- Removable lid of a small box; a large push button is screwed onto it.
- Measured from the button's axis, x rearward.
- Side walls: inner faces at y ±59, outer at ±62, with open notches 14.2 mm long and 3 mm deep at x −55.5, −23.5, 8.5 and 40.5.
- The neighbouring panels leave room from x −61.5 to 61.5.
- Button housing: flange 123 mm across on top, resting on the walls too. Its M3 screws come down at (−13.7, ±37.6) and (40, 0). The first two end in posts that tie the lid to the box, the third in a nut.
- A 15 mm disc on the axis moves up and down through the lid.
- Eight wires with a plug, 5 × 7.8 mm seen from its end, come down through a 10 × 12 mm opening centred at (−26.5, 0).
- People lift the box, up to 1 kg, by the button. One needed a year.

The lid has to locate the button and let things through; it carries little. The flange rests partly on the walls, so much of a blow passes it by. In lifting, the pull runs from screw to post, with the plate merely clamped between. Laser-cut 3 mm acrylic is enough, and it lies flush in the 3 mm notches.

Four tabs a side, 14 mm long but 13 mm at the front, fix it lengthwise; the edges between them stand against the walls' inner faces and fix it across. It fills the whole 123 mm between its neighbours, so the flange has sheet under it at front and rear.

The screw holes are 3.4 mm. The moving disc gets a 17 mm hole, 1 mm clear all round. The wire opening repeats the one above it, 10 × 12 mm with 2 mm corner radii, so the finished plug goes through end first. Between the two openings 13 mm of sheet is left.

The part in build123d (millimetres):

```python
"""Top plate. Here x counts from the box's front, and the button's axis is at x = 95.5."""

from build123d import *

WIDTH = 124
DEPTH = 160
SHEET = 3
INNER = WIDTH - 2 * SHEET
SLOPE_RUN = 33
TOP_FRONT = SLOPE_RUN + 1
BACK = DEPTH - SHEET
FINGER = 14
FINGER_PITCH = 32
TOP_FINGERS = [SLOPE_RUN + FINGER / 2 + k * FINGER_PITCH for k in range(4)]
CLEAR_M3 = 3.4
BUTTON_X = 95.5
BOLT_R, PILLAR_ANGLES = 40, (110, 250)  # three screws, unevenly spaced, so that the button fits on the plate one way only
BOLTS = [Rot(Z=a) * Pos(BOLT_R, 0) * Rot(Z=-a) for a in (*PILLAR_ANGLES, 0)]
KEEPER_HOLE = 17
WIRE_SLOT, WIRE_SLOT_X = (10, 12), -26.5  # passes the button's plug end first


def fingered(start, end, fingers):
    """A panel between the side walls, from start to end along x, with fingers through both walls."""
    with BuildSketch() as blank:
        with Locations(((start + end) / 2, 0)):
            Rectangle(end - start, INNER)
        with Locations(*[(x, 0) for x in fingers]):
            Rectangle(FINGER, WIDTH)
        with Locations(((start + end) / 2, 0)):
            Rectangle(end - start, 2 * WIDTH, mode=Mode.INTERSECT)
    return blank.sketch


def wire_slot():
    with BuildSketch() as slot, Locations((WIRE_SLOT_X, 0)):
        RectangleRounded(*WIRE_SLOT, 2)
    return slot.sketch


with BuildPart() as plate:
    with BuildSketch():
        add(fingered(TOP_FRONT, BACK, TOP_FINGERS))
        with Locations((BUTTON_X, 0)):
            Circle(KEEPER_HOLE / 2, mode=Mode.SUBTRACT)
            add(wire_slot(), mode=Mode.SUBTRACT)
            with Locations(*BOLTS):
                Circle(CLEAR_M3 / 2, mode=Mode.SUBTRACT)
    extrude(amount=SHEET)

result = plate.part
```
